A bioreactor tower takes its water through a window in its 1.52 mm steel side wall, and this plate behind the window carries the connections. Measured from the tower's rear (x) and the bench (z), the window spans x 14.2 to 149.8 and z 25.2 to 255.8 mm; the wall's corner bend ends at x 3, the wall at x 166 and the floor lies at z 20, with a lip behind the plate from x 40 to 124. Four M12 bulkhead couplings sit at (45, 226), (82, 226), (119, 226) and (119, 70), two couplings with 17 mm hexagons pass through to a manifold at (45, 70) and (82, 70), the manifold takes M4 screws at (36, 86) and (94, 86), and a flush outer panel takes M4 screws at (26, 33) and (138, 33). Plugging in a hose pushes with 50 N, water may drip, and 300 are needed a year.

The plate only has to close the window from behind and place ten holes, so it stays flat: 1.52 mm DC01 steel, laser-cut and powder-coated, the same sheet as the wall it is spot-welded to.

It measures 156 × 246 mm. That laps the wall by 10.2 mm at the sides and top, room for the welds. The lap is 5.2 mm at the bottom, where the floor's lip backs the plate as well. Its rear edge starts at x 4, clear of the corner bend.

The bulkhead holes are 12.3 mm for M12 bodies. The two 21 mm holes let the 17 mm hexagons through, which measure 19.6 mm over corners, so those couplings seal on the manifold and not on thin sheet. Holes of 7.1 mm take pressed-in blind standoffs for the manifold, and holes of 5.4 mm take clinch nuts for the panel, because 1.52 mm is too thin for M4 threads.

The model, in CadQuery:

```python
"""Coupling plate."""

import cadquery as cq

SHEET = 1.52
FLOOR = 20
WATER_XS, WATER_LOW, WATER_HIGH = (45, 82, 119), 70, 226
BULKHEADS = [(x, WATER_HIGH) for x in WATER_XS] + [(WATER_XS[2], WATER_LOW)]
PANEL_XS = (15, 149)
PANEL_ZS = (26, 255)
PANEL_SCREWS = ((26, 33), (138, 33))
PANEL_LAP = 11
WATER_SCREWS = ((36, 86), (94, 86))

CLINCH = 5.4
BLIND_STANDOFF = 7.1

# spot-welded behind the cabinet's window, it carries the couplings and the water manifold
plate = (
    cq.Workplane("XZ", origin=(0, SHEET, 0))
    .moveTo(PANEL_XS[0] - PANEL_LAP, FLOOR)
    .rect(
        PANEL_XS[1] - PANEL_XS[0] + 2 * PANEL_LAP,
        PANEL_ZS[1] + PANEL_LAP - FLOOR,
        centered=False,
    )
    .extrude(-SHEET)
    .pushPoints(BULKHEADS)
    .hole(12.3)
    .pushPoints([(x, WATER_LOW) for x in WATER_XS[:2]])
    .hole(21)
    .pushPoints(WATER_SCREWS)
    .hole(BLIND_STANDOFF)
    .pushPoints(PANEL_SCREWS)
    .hole(CLINCH)
)

result = plate
```
